Job: a thumb-operated rocker that moves the lock rod of a car door, 30,000 a year.

It turns on a fixed 4 mm bar, the datum, across a bay 18.2 mm wide there, and is fitted from the cabin side through an opening 45.8 mm long. Stop bars on both sides, 19.6 to 22.5 mm from the datum, have tops sloping from 6.5 to 7.4 mm behind it.

The rod's clip needs a 7.7 mm hole through a 2.7 mm plate, 22.5 mm from the datum. The plate's outer face lies 0.6 mm from one bay wall at the bar. The hole goes from 4° on one side of square to 30° on the other as the rocker turns 34°.

The rod takes 8 N, and the latch holds both positions. An angry thumb gives 100 N. The part stands in the sun, from −30 to 80 °C, and the clip that turns in it is acetal.

The hub must open to snap over the bar, and the piece stands in sunlight beside an acetal clip. Unfilled PA6 suits all three in a UV-stabilised grade; without the stabiliser, sunlight would make the skin of the wings brittle, though the jaws lie in their shade. It is injection moulded, opening along the pivot.

The hub is a C with a 4.2 mm bore and a 3.2 mm mouth that faces away from the thumb, so pressing seats it and a hard push lands on the solid bar. Slots in the side plate free its jaws to flex. The hub is 17.8 mm long; the 0.4 mm of float leaves room for the nylon to swell by about 0.13 mm.

Two wings slope up 12° from a dip at the middle, within a 22.3 mm radius. Their flat rim lands on a stop bar at each end of travel.

The body is a 2 mm shell, open at the side away from the 2.7 mm plate. The crank grows from this plate, passes beside the bar and ends in a 13 mm eye. There is no detent, since the latch holds the rod.

CAD program (CadQuery, mm):

```python
"""Lock rocker. Drawn in mid-travel. Its hub is a clip that snaps over the housing's bar from the front, so that the thumb presses it home."""

from math import asin, copysign, cos, degrees, radians, sin, tan
import cadquery as cq

WALL = 2
PLAY = 0.3
BAR_D, JAW_T, MOUTH, HUB_RIB = 4, 1.6, 3.2, 1.4
HUB_END = 0.4  # the hub stands so far out of each side, and leaves the nylon room to swell
ROCKER_W = 17
EYE_HOLE = 7.7
EYE_LAND = 2.7
CRANK_R = 22.5
ROCKER_R, ROCKER_DIP, WING_SLOPE, WING_R = 22.3, 8.2, 12, 4
DIP_R = 20
ROCKER_EYE, ROCKER_LEAN, ROCK, ROCKER_DRAFT = 13, -4, 34, 1
RIM = -0.5


def polar(radius, angle):
    return radius * cos(radians(angle)), radius * sin(radians(angle))


def on_crank(lean, aside, along):
    """A point beside a line that hangs from the pivot at that lean."""
    (x0, y0), (x1, y1) = polar(aside, lean), polar(along, lean - 90)
    return x0 + x1, y0 + y1


def outline(*corners):
    """A counterclockwise polygon of (x, y) or (x, y, corner radius), to be drawn at any z and inset."""
    points = [cq.Vector(corner[0], corner[1]) for corner in corners]

    def draw(z, inset):
        shape = cq.Workplane("XY", origin=(0, 0, z))
        for i, (_, _, *rounding) in enumerate(corners):
            u = (points[i] - points[i - 1]).normalized()
            v = (points[(i + 1) % len(points)] - points[i]).normalized()
            bend, turn = 1 + u.dot(v), u.cross(v).z
            corner = points[i] + cq.Vector(-u.y - v.y, u.x + v.x) * (inset / bend)
            if rounding:
                side = copysign(1, turn)
                radius = rounding[0] - side * inset
                trim = radius * abs(turn) / bend
                first, last = corner - u * trim, corner + v * trim
                centre = first + cq.Vector(-u.y, u.x) * (side * radius)
                middle = centre + (corner - centre).normalized() * radius
                shape = shape.lineTo(first.x, first.y).threePointArc((middle.x, middle.y), (last.x, last.y))
            elif i == 0:
                shape = shape.moveTo(corner.x, corner.y)
            else:
                shape = shape.lineTo(corner.x, corner.y)
        return shape.close()

    return draw


def wings(z, inset):
    """The outline of both wings, down to a chord below the rim. The second wing mirrors the first."""
    low = -10
    tip = WING_SLOPE + degrees(asin((ROCKER_DIP * cos(radians(WING_SLOPE)) - WING_R) / (ROCKER_R - WING_R)))
    tip_x, tip_y = polar(ROCKER_R - WING_R, tip)
    dip_y = ROCKER_DIP + DIP_R / cos(radians(WING_SLOPE))

    def on_tip(angle):
        x, y = polar(WING_R - inset, angle)
        return tip_x + x, tip_y + y

    dip_dx, dip_dy = polar(DIP_R + inset, WING_SLOPE - 90)
    right = [
        polar(ROCKER_R - inset, low),
        polar(ROCKER_R - inset, (low + tip) / 2),
        on_tip(tip),
        on_tip((tip + 90 + WING_SLOPE) / 2),
        on_tip(90 + WING_SLOPE),
        (dip_dx, dip_y + dip_dy),
    ]
    left = [(-x, y) for x, y in right]
    return (
        cq.Workplane("XY", origin=(0, 0, z))
        .moveTo(*right[0])
        .threePointArc(right[1], right[2])
        .threePointArc(right[3], right[4])
        .lineTo(*right[5])
        .threePointArc((0, dip_y - DIP_R - inset), left[5])
        .lineTo(*left[4])
        .threePointArc(left[3], left[2])
        .threePointArc(left[1], left[0])
        .close()
    )


def drafted(draw, start, end, angle, inset=0):
    """The outline drawn along z, narrowing from start to end; inset is that at start."""
    narrowed = inset + abs(end - start) * tan(radians(angle))
    wires = [draw(start, inset).val(), draw(end, narrowed).val()]
    return cq.Workplane(obj=cq.Solid.makeLoft(wires, True))


def body(end, edge):
    """The wings above the rim, drafted from z = 0 to end. edge rounds the end."""
    slant = RIM + 2 * abs(end) * tan(radians(ROCKER_DRAFT))
    below = (
        cq.Workplane("YZ")
        .polyline([(RIM, 0), (slant, 2 * end), (-2 * ROCKER_R, 2 * end), (-2 * ROCKER_R, 0)])
        .close()
        .extrude(2 * ROCKER_R, both=True)
    )
    return (
        drafted(wings, 0, end, ROCKER_DRAFT)
        .cut(below)
        .faces(">Z" if end > 0 else "<Z")
        .edges()
        .fillet(edge)
    )


lean, far = ROCKER_LEAN + ROCK / 2, EYE_LAND - ROCKER_W
eye = on_crank(lean, 0, CRANK_R)
hub_r = (BAR_D + PLAY) / 2 + JAW_T
free_x = hub_r + 1.2

# the crank passes beside the bar; the foot of its arm ends inside the eye's disc
(x1, y1), (x2, y2) = on_crank(lean, -ROCKER_EYE / 2, CRANK_R), on_crank(lean, ROCKER_EYE / 2, CRANK_R)
arm = outline(
    (free_x, 2),
    (free_x, -4, 8),
    (free_x + 0.85 * (x1 - free_x), -4 + 0.85 * (y1 + 4)),
    (free_x + 10 + 1.1 * (x2 - free_x - 10), 2 + 1.1 * (y2 - 2)),
    (free_x + 10, 2),
)
crank = drafted(arm, 0, EYE_LAND, ROCKER_DRAFT).union(
    cq.Workplane("XY").center(*eye).circle(ROCKER_EYE / 2).extrude(EYE_LAND, taper=ROCKER_DRAFT)
)

hollow = drafted(wings, far, 0, 0.5, inset=WALL)
rocker = body(EYE_LAND, 1.4).union(crank).union(body(far, 0.8).cut(hollow))

# frees the hub's jaws
relief = outline((-free_x, RIM - 1), (free_x, RIM - 1), (free_x, 2.5, 0.6), (-free_x, 2.5, 0.6))
rocker = rocker.cut(drafted(relief, EYE_LAND, 0, ROCKER_DRAFT, inset=-EYE_LAND * tan(radians(ROCKER_DRAFT))))

for end in (EYE_LAND + HUB_END, far - HUB_END):
    rocker = rocker.union(cq.Workplane("XY").circle(hub_r).extrude(end, taper=0.5))
    rocker = rocker.union(
        cq.Workplane("XY").center(0, ROCKER_DIP / 2).rect(HUB_RIB, ROCKER_DIP - WALL).extrude(end, taper=0.5)
    )

# The bore and mouth of the rocker's hub, narrowest in the middle. The mouth points straight back when the left wing is down.
middle, depth = EYE_LAND - ROCKER_W / 2, ROCKER_W / 2 + 1
grow = depth * tan(radians(0.5))
mouth_end = -BAR_D / 2 - JAW_T - 0.5
mouth = outline(
    (MOUTH / 2, 0),
    (-MOUTH / 2, 0),
    (-MOUTH / 2, -BAR_D / 2),
    (-MOUTH / 2 - 1, mouth_end),
    (MOUTH / 2 + 1, mouth_end),
    (MOUTH / 2, -BAR_D / 2),
)
for side in (1, -1):
    start = middle + side * depth
    rocker = rocker.cut(
        cq.Workplane("XY", origin=(0, 0, start))
        .circle(BAR_D / 2 + 0.1 + grow)
        .extrude(-side * depth, taper=0.5)
    )
    rocker = rocker.cut(drafted(mouth, start, middle, 0.5, inset=-grow).rotate((0, 0, 0), (0, 0, 1), -ROCK / 2))

rocker = rocker.cut(cq.Workplane("XY").center(*eye).circle(EYE_HOLE / 2).extrude(2 * EYE_LAND, both=True))

result = rocker
```
